- Job: the five-legged foot of a rolling floor lamp. It carries the pole and stands on five castors.
- Heights are from the floor, radii from the pole's axis.
- Castors: stems 11 mm × 22 mm, shoulders at 61 mm, at 305 mm radius, 72° apart.
- Pole adapter: a steel taper, 50.08 mm across at 125 mm height, narrowing downwards by 1° per side, 57 mm long. Its 62 mm flange seats at 125 mm.
- Ballast: presses up at 65 mm height. On each leg's line it has a lug 82 × 28 mm, 40 mm high, centred at 93 mm radius. Its arms end at 138 mm.
- Loads: 65 N up at one castor, 27 N m from the adapter, 10 kN of clamping through the hub.
- Dry rooms, wiped often. Visible from above.
- 3,000 a year.

Sockets, hub and legs in one visible piece suit injection moulding, and 3,000 a year carries the mould. PA6-GF30 gives stiffness.

The legs are channels open below, with 3.5 mm walls and 1.5° of draft. Beyond the ballast, 65 N × 167 mm on a section of about 3,500 mm³ is only 3 MPa. Ribs 1.8 mm thick at their free edge zigzag along each leg and tie its two sides together. Cross ribs at 48 and 139 mm radius leave the bay between them free for the ballast's lug.

Each castor socket is a boss with a 3 mm wall that reaches down to 61 mm, bored 11 mm for 23 mm. The hub tube has the adapter's 1° taper and is 50 mm at the top, so the adapter wedges. Its lower ring of 565 mm² takes the clamping at 18 MPa or less.

The gate sits in a pocket 0.6 mm deep beside the bore. The flange covers it, and the drilled-off sprue cannot hold the flange up.

The part in FreeCAD (millimetres):

```python
"""Star base."""

from math import asin, atan2, cos, degrees, hypot, radians, sin, tan
import FreeCAD as App
import Part
from FreeCAD import Vector

LEGS = 5
CASTOR_R = 305  # from the pole to a stem
CASTOR_H = 61
STEM_D, STEM_L = 11, 22  # standard chair castor stem 11 x 22
LEG_Z, TIP_Z, ROOT_Z, HUB_Z = 65, 102, 115, 125  # underside; top at tip, root and hub
TIP_R, ROOT_R, VALLEY_R = 17.5, 23, 12  # half widths of a leg, and the blend between two
CROWN_R, FLARE_R = 31, 90  # the hub's flat top flares into the legs
LEG_EDGE, LEG_DRAFT = 10, 1.5
WALL, RIB, RIB_DRAFT = 3.5, 1.8, 0.6
RIB_Z, HUB_RIB_R, RIB_FROM, RIB_PITCH, ZIGZAGS = 75, 48, 139, 40, 4
HUB_BORE, HUB_TAPER = 50, 1  # chair base hub
GATE_R, GATE_POCKET_W, GATE_POCKET_H, GATE_POCKET_DRAFT = 27.5, 6, 0.6, 10  # the gate lies in a pocket under the flange, below its seat
GATE_DRILL, DRILL_POINT = 5.5, 118  # the sprue's stub is drilled away down to the pocket's floor

POLE = Vector(0, 0, 1)


def polar(r, angle):
    return r * cos(radians(angle)), r * sin(radians(angle))


def slope(angle):
    return tan(radians(angle))


def turned(*outline):
    """A solid of revolution about z, from (radius, z) corners."""
    corners = [Vector(r, 0, z) for r, z in outline]
    return Part.Face(Part.makePolygon([*corners, corners[0]])).revolve(Vector(), POLE, 360)


def on_legs(part):
    """Copies of a part of the first leg, one for each leg."""
    return [part.rotated(Vector(), POLE, k * 360 / LEGS) for k in range(LEGS)]


def plan(inset, z):
    """The edges of the five legs' outline at height z, drawn in by inset."""
    lean = degrees(asin((ROOT_R - TIP_R) / CASTOR_R))
    dx, dy = polar(TIP_R - inset, 90 - lean)
    tip_r, tip_angle = hypot(CASTOR_R + dx, dy), degrees(atan2(dy, CASTOR_R + dx))

    # the blend between two legs: its centre, and where it meets a leg's side
    blend = VALLEY_R + inset
    valley = (ROOT_R + VALLEY_R) / sin(radians(180 / LEGS + lean))
    cx, cy = polar(valley, 180 / LEGS)
    bx, by = polar(blend, 90 - lean)
    root_r, root_angle = hypot(cx - bx, cy - by), degrees(atan2(cy - by, cx - bx))

    def at(r, angle):
        return Vector(*polar(r, angle), z)

    edges = []
    for k in range(LEGS):
        leg = k * 360 / LEGS
        tip_a, tip_b = at(tip_r, leg - tip_angle), at(tip_r, leg + tip_angle)
        root_a, root_b = at(root_r, leg - root_angle), at(root_r, leg + root_angle)
        next_root = at(root_r, leg + 360 / LEGS - root_angle)
        edges += [
            Part.LineSegment(root_a, tip_a).toShape(),
            Part.Arc(tip_a, at(CASTOR_R + TIP_R - inset, leg), tip_b).toShape(),
            Part.LineSegment(tip_b, root_b).toShape(),
            Part.Arc(root_b, at(valley - blend, leg + 180 / LEGS), next_root).toShape(),
        ]
    return edges


def star(inset):
    """The body of the five legs, drawn in by inset."""
    reach = CASTOR_R + TIP_R + 2

    # drafted sides: planes along the legs, cones round the tips and valleys
    lower = plan(inset, LEG_Z)
    upper = plan(inset + HUB_Z * slope(LEG_DRAFT), LEG_Z + HUB_Z)
    faces = [Part.Face(Part.Wire(lower)), Part.Face(Part.Wire(upper))]
    for low, high in zip(lower, upper):
        a, b = [v.Point for v in low.Vertexes]
        c, d = [v.Point for v in high.Vertexes]
        if isinstance(low.Curve, Part.Circle):
            sweep = degrees(low.LastParameter - low.FirstParameter)
            side = Part.LineSegment(a, c).toShape().revolve(low.Curve.Center, low.Curve.Axis, sweep)
            faces.extend(side.Faces)
        else:
            faces.append(Part.Face(Part.makePolygon([a, b, d, c, a])))
    skin = Part.Compound(faces)
    skin.sewShape()
    body = Part.Solid(skin.Shells[0])

    # the flare leaves the legs' slope tangentially
    fall = atan2(ROOT_Z - TIP_Z, reach - FLARE_R)
    chord = atan2(HUB_Z - ROOT_Z, FLARE_R - CROWN_R)
    half = hypot(HUB_Z - ROOT_Z, FLARE_R - CROWN_R) / 2 / cos((chord - fall) / 2)
    middle = (fall + chord) / 2
    foot = Vector(FLARE_R, 0, ROOT_Z - inset)
    crown = Vector(CROWN_R, 0, HUB_Z - inset)
    flare = Part.Arc(foot, foot + Vector(-half * cos(middle), 0, half * sin(middle)), crown).toShape()
    rest = Part.makePolygon([crown, Vector(0, 0, HUB_Z - inset), Vector(0, 0, 0), Vector(FLARE_R, 0, 0), foot])
    hub = Part.Face(Part.Wire([flare, *rest.Edges])).revolve(Vector(), POLE, 360)

    # the seam of the outer ring lies between two legs
    ring = turned((FLARE_R, 0), (reach, 0), (reach, TIP_Z - inset), (FLARE_R, ROOT_Z - inset))
    top = hub.fuse(ring.rotated(Vector(), POLE, 180 / LEGS))
    body = body.common(top)

    def on_rim(edge):
        """The rim rises and falls; circles about the pole are level, and seams lie in y = 0."""
        box = edge.BoundBox
        return box.ZMin > LEG_Z + 1 and box.ZLength > 0.1 and box.YLength > 0.1

    return body.makeFillet(LEG_EDGE - inset, [edge for edge in body.Edges if on_rim(edge)])


def hub_radius(z):
    return HUB_BORE / 2 - (HUB_Z - z) * slope(HUB_TAPER)


def castor_socket():
    r, high = STEM_D / 2 + 3, TIP_Z - CASTOR_H - 2
    return Part.makeCone(r, r + high * slope(RIB_DRAFT), high, Vector(CASTOR_R, 0, CASTOR_H))


def base_ribs():
    """Hub tube and ribs, which hang from the top wall."""
    high = HUB_Z - RIB_Z
    root = RIB + 2 * high * slope(RIB_DRAFT)
    stations = [RIB_FROM + (k + 0.5) * RIB_PITCH for k in range(ZIGZAGS)]
    zigzag = [(RIB_FROM, 0), *[(x, (-1) ** k * (ROOT_R - (ROOT_R - TIP_R) * x / CASTOR_R)) for k, x in enumerate(stations)]]
    hub = [(polar(HUB_BORE / 2, angle), polar(HUB_RIB_R, angle)) for angle in (0, 180 / LEGS)]
    ties = [*[((x, -ROOT_R), (x, ROOT_R)) for x in (HUB_RIB_R, RIB_FROM, CASTOR_R)], ((CASTOR_R, 0), (CASTOR_R + TIP_R, 0))]
    tube = Part.makeCone(hub_radius(LEG_Z) + WALL, hub_radius(HUB_Z) + WALL, HUB_Z - LEG_Z, Vector(0, 0, LEG_Z))
    ribs = []
    for a, b in [*zip(zigzag, zigzag[1:]), *hub, *ties]:
        run = Vector(b[0] - a[0], b[1] - a[1], 0)
        across = Vector(-run.y / run.Length, run.x / run.Length, 0)
        start = Vector(a[0], a[1], RIB_Z)
        section = [
            start + across * x + Vector(0, 0, z)
            for x, z in [(-RIB / 2, 0), (RIB / 2, 0), (root / 2, high), (-root / 2, high)]
        ]
        rib = Part.Face(Part.makePolygon([*section, section[0]])).extrude(run)
        ribs += on_legs(rib)
    return tube.multiFuse(ribs).removeSplitter()


def base_moulding():
    stem, deep = STEM_D / 2, TIP_Z - WALL - CASTOR_H
    stem_hole = turned((0, 0), (stem, 0), (stem, STEM_L + 1), (stem - 0.3, deep), (0, deep))
    stem_hole.translate(Vector(CASTOR_R, 0, CASTOR_H))
    bore = Part.makeCone(hub_radius(LEG_Z), hub_radius(HUB_Z), HUB_Z - LEG_Z, Vector(0, 0, LEG_Z))

    # gate pocket, open to the bore
    wide = GATE_POCKET_W / 2
    narrow = wide - GATE_POCKET_H * slope(GATE_POCKET_DRAFT)
    floor = HUB_Z - GATE_POCKET_H
    pocket_end = Part.makeCone(narrow, wide, GATE_POCKET_H, Vector(GATE_R, 0, floor), POLE, 180)
    pocket_end = pocket_end.rotated(Vector(GATE_R, 0, 0), POLE, -90)
    section = [
        Vector(GATE_R, -narrow, floor),
        Vector(GATE_R, narrow, floor),
        Vector(GATE_R, wide, HUB_Z),
        Vector(GATE_R, -wide, HUB_Z),
    ]
    channel = Part.Face(Part.makePolygon([*section, section[0]])).extrude(Vector(-GATE_POCKET_W, 0, 0))
    gate_pocket = channel.fuse(pocket_end).removeSplitter()

    return (
        star(0)
        .cut(star(WALL).cut(base_ribs()))
        .fuse(on_legs(castor_socket()))
        .cut(on_legs(stem_hole))
        .cut(bore)
        .cut(gate_pocket)
    )


r = GATE_DRILL / 2
point = r / slope(DRILL_POINT / 2)
drill = Part.makeCone(0, r, point, Vector(GATE_R, 0, HUB_Z - GATE_POCKET_H - point))

result = base_moulding().cut(drill)
Part.show(result)
```
